Twelve M12 screws and a grease plug lie at the bottom of a round well in a robot's upper arm, and they need a lid against weld spatter and dust that a fitter can take off. The well is 158 mm across and opens into a machined step of 180 mm diameter, 20 mm below the arm's outer face, with four M4 threads on a 169 mm circle. Nothing may stand out beyond that face. The lid bears no load, and one goes on each of the 300 arms built in a year.

A lid without load needs only to shrug off spatter and stay flat, so it is a laser-cut disc of 2 mm DC01 steel, painted with the arm. Plastic would melt where spatter lands.

Its 178 mm diameter leaves 1 mm all round in the step for paint, and it rests on a ring 10 mm wide round the well. Four 4.5 mm holes match the threads.

With the disc and M4 button heads together about 4 mm high, everything stays some 16 mm below the arm's face, out of the way of knocks. There is no gasket, because the lid only keeps dirt off the screws and the plug and holds back no grease.

The model, in OpenSCAD:

```openscad
// Shoulder cap.

$fn = 192;

CLEAR_4 = 4.5;  // M4 clearance hole; ISO 273 medium
CAP_T = 2;
recess = 182;
well = 158;
eps = 0.01;

module lid() {
    difference() {
        cylinder(r = recess / 2 - 2, h = CAP_T);
        for (a = [45 : 90 : 315])
            rotate([0, 0, a])
                translate([(recess + well) / 4 - 0.5, 0, -eps])
                    cylinder(d = CLEAR_4, h = CAP_T + 2 * eps);
    }
}

lid();
```
